Heights count from the underside of a steel deck in a delivery robot, through which this part turns the curved door of the goods bay. Two bearings of 12 mm bore and their spacer sit from -30.2 to -0.2 mm and have to be held on it, a toothed pulley of 15 mm bore comes on from below and sits from 6.5 to 26.7 mm with two set screws at 10.3 mm, 90 degrees apart, and the door's arm, 3 mm thick, lies at 39 mm with a 10.25 mm middle hole and three 4.5 mm holes on a 23 mm circle. The belt gives up to 2.3 N m, a hand on the door tilts the arm with up to 10 N m, cables cross at -35 mm, and 2,000 are needed a year.

All interfaces are round and on one axis, so I turn it in one piece from free-cutting steel, with the diameters growing upward so that pulley and bearings slide on from below.

The journal is 12.01 mm, a light press in the bearings. Above it the shaft steps up to 14.98 mm. The step rests on the upper bearing's ring and the same diameter takes the pulley. A groove of 11.5 mm for a circlip under the lower bearing shuts the stack. The bending peaks at the step. To the hand's 10,000 N mm the belt adds its pull, 2,300 / 28.6 = 80 N on the pulley's pitch radius, 20.6 mm above the step, or 1,650 N mm: 11,650 / 170 = 69 MPa, which is low.

One of the pulley's set screws bears on a flat 0.5 mm deep and 10 mm long, so that the pulley can't slip round.

On top is a head of 32 mm diameter and 12 mm height, wide enough for three M4 threads on the 23 mm circle. A 10 mm pilot centres the arm. At 2.5 mm high it stays below the arm's upper face. In all the spindle is 75.5 mm long.

The model, in FreeCAD:

```python
"""Spindle, drawn from its lower end at z = 0, which lies 34 mm under the deck's underside.

The constants for heights count from the floor under the robot; DRIVE_DECK_Z is the deck's underside.
"""

import math

import FreeCAD as App
import Part
from FreeCAD import Vector

CHAMFER = 0.5
DRIVE_DECK_Z = 375
HATCH_PULLEY = (60, 15, 33, None, 5)  # without flanges, so that the belt slides on
PULLEY_Z = 381.5
PULLEY_HUB_L = 7.5
SHAFT_FLAT = 0.5  # depth of the flat for one of the set screws
BEARING, BEARING_PRESS = (12, 28, 8), 0.01  # 6001, on an m5 journal
BEARING_SPACER_L = 14
END_PLAY = 0.2
SPINDLE_END, SPINDLE_HEAD, SPINDLE_PILOT, ARM_SCREWS = 341, (32, 12), (10, 2.5), 23
CIRCLIP_GROOVE = (11.5, 1.1)
ARM_Z = 414


def sin(degrees):
    return math.sin(math.radians(degrees))


def cos(degrees):
    return math.cos(math.radians(degrees))


def polar(radius, angle):
    return radius * cos(angle), radius * sin(angle)


def at_height(z, points):
    return [Vector(x, y, z) for x, y in points]


def ring(d, angles, at=(0, 0)):
    return [(at[0] + x, at[1] + y) for x, y in (polar(d / 2, a) for a in angles)]


ARM_SPOTS = ring(ARM_SCREWS, range(0, 360, 120))
UPPER_BEARING_Z = DRIVE_DECK_Z - END_PLAY - BEARING[2]
LOWER_BEARING_Z = UPPER_BEARING_Z - BEARING_SPACER_L - BEARING[2]

shoulder, head, top = (z - SPINDLE_END for z in (UPPER_BEARING_Z + BEARING[2], ARM_Z - SPINDLE_HEAD[1], ARM_Z))
seat = HATCH_PULLEY[1] - 0.02

spindle = Part.makeCylinder((BEARING[0] + BEARING_PRESS) / 2, shoulder)
spindle = spindle.multiFuse([
    Part.makeCylinder(seat / 2, head - shoulder, Vector(0, 0, shoulder)),
    Part.makeCylinder(SPINDLE_HEAD[0] / 2, SPINDLE_HEAD[1], Vector(0, 0, head)),
    Part.makeCylinder(SPINDLE_PILOT[0] / 2, SPINDLE_PILOT[1], Vector(0, 0, top)),
]).removeSplitter()

rims = [e for e in spindle.Edges if isinstance(e.Curve, Part.Circle)]
spindle = spindle.makeChamfer(CHAMFER, [
    e for e in rims
    if e.CenterOfMass.z < 0.1
    or e.CenterOfMass.z > top + SPINDLE_PILOT[1] - 0.1
    or e.Curve.Radius > seat
    or abs(e.CenterOfMass.z - shoulder) < 0.1 and e.Curve.Radius > seat / 2 - 0.1
])

# groove for the circlip
groove_at = Vector(0, 0, LOWER_BEARING_Z - SPINDLE_END - CIRCLIP_GROOVE[1])
groove = Part.makeCylinder(BEARING[0], CIRCLIP_GROOVE[1], groove_at)
groove = groove.cut(Part.makeCylinder(CIRCLIP_GROOVE[0] / 2, CIRCLIP_GROOVE[1], groove_at))
spindle = spindle.cut(groove)

# flat for the set screw
flat_z = PULLEY_Z + PULLEY_HUB_L / 2 - SPINDLE_END
spindle = spindle.cut(Part.makeBox(5, seat, 10, Vector(HATCH_PULLEY[1] / 2 - SHAFT_FLAT, -seat / 2, flat_z - 5)))

for spot in at_height(head, ARM_SPOTS):
    spindle = spindle.cut(Part.makeCylinder(4 / 2, SPINDLE_HEAD[1], spot))

result = spindle
Part.show(result)
```
